In a vacuum shut-off valve, an O-ring on the moving poppet can stick to the seat and be dragged out of its groove. A small keeper is wanted that holds it from the inside and can be removed to change the ring. Depths run from the poppet's sealing face.

- Poppet: a round recess 16.16 mm in diameter and 3.5 mm deep, with a blind M3 thread in its middle, which runs 6 mm deep from the recess's floor.
- Groove: floor 1.15 mm deep. Its outer flank widens from 19.8 mm in diameter at 0.2 mm to 20.9 mm at 0.95 mm.
- O-ring: 17 mm inside, cord 1.5 mm.
- Seat: flat, round a 16 mm hole. Only the ring and the poppet's own face may land on it.
- Pull on a stuck ring: up to 95 N (solenoid 135, air 27, less spring 67).
- Vacuum, oxygen and plasma residues.
- Yearly need: 120.

The keeper supplies the missing half of a dovetail. It is a small disc turned from 304 bar, which needs no coating in the pumped gas.

Its rim mirrors the poppet's flank: 17.2 in diameter near the face, narrowing to 16.1 at a depth of 0.95. Together they leave a mouth of 1.3 for a cord of 1.5, so a stuck ring is held on both sides. Below, the groove opens to 2.4 and gives the squeezed rubber room.

The lower part, 16.1 in diameter, fits the recess of 16.16. That centres the rim, so the mouth is even all round.

The disc rests on the recess's floor and ends 0.1 short of the poppet's face. This matters because its rim of 17.2 overlaps the seat's 16 mm hole; if it stood proud, it would land before the poppet's face and rob the ring of part of its 0.35 of squeeze. One countersunk M3 screw through the middle holds it and lets the ring be changed. The screw has a 1 mm bore along its axis, so that no air stays trapped in the blind thread and leaks into the vacuum.

The part in build123d (millimetres):

```python
"""Seal keeper. Its rim is the dovetail's inner flank."""

from build123d import *

UP = (0, 0, 1)
REAR = (0, 1, 0)
RIGHT = (1, 0, 0)
ON_FACE = (Align.CENTER, Align.CENTER, Align.MIN)
CLEAR = {3: 3.4, 4: 4.5, 5: 5.5, 6: 6.6}
GROOVE = {1.5: (2, 1.15), 2: (2.7, 1.5), 2.5: (3.3, 1.9), 3: (4, 2.3)}  # by cord: width, depth
POPPET_SEAL = (17, 1.5)
KEEPER_BACK, KEEPER_DEEP, KEEPER_MOUTH, KEEPER_FLOOR = 0.1, 3.5, 1.3, 2.4  # poppet and keeper close a dovetail round the O-ring


def at(point, way=UP, across=None):
    """The place at point whose z axis points along way."""
    return Plane(origin=point, x_dir=across or (REAR if way[0] else RIGHT), z_dir=way).location


def section(points, plane=Plane.XZ):
    with BuildSketch(plane) as sketch:
        with BuildLine():
            Polyline(*points, close=True)
        make_face()
    return sketch.sketch


def drill(points, way, d, depth):
    """Holes in the part being built, entering at points along way."""
    with Locations(*[at(p, way) for p in points]):
        Cylinder(d / 2, depth, align=ON_FACE, mode=Mode.SUBTRACT)


def countersink(points, way, m, depth):
    """For ISO 10642 heads."""
    drill(points, way, CLEAR[m], depth)
    with Locations(*[at(p, way) for p in points]):
        Cone(1.12 * m, m / 2, 0.62 * m, align=ON_FACE, mode=Mode.SUBTRACT)


def poppet_flank(side):
    """The inner (-1) or the outer (1) flank of the dovetail, from its mouth up."""
    ring = sum(POPPET_SEAL) / 2
    return [(ring + side * KEEPER_MOUTH / 2, 2 * KEEPER_BACK), (ring + side * KEEPER_FLOOR / 2, GROOVE[POPPET_SEAL[1]][1] - 0.2)]


(mouth, _), (floor, _) = poppet_flank(-1)
with BuildPart() as keeper:
    revolve(section([(0, KEEPER_BACK), (mouth, KEEPER_BACK), *poppet_flank(-1), (floor, KEEPER_DEEP), (0, KEEPER_DEEP)]), Axis.Z)
    countersink([(0, 0, KEEPER_BACK)], UP, 3, KEEPER_DEEP)

result = keeper.part
```
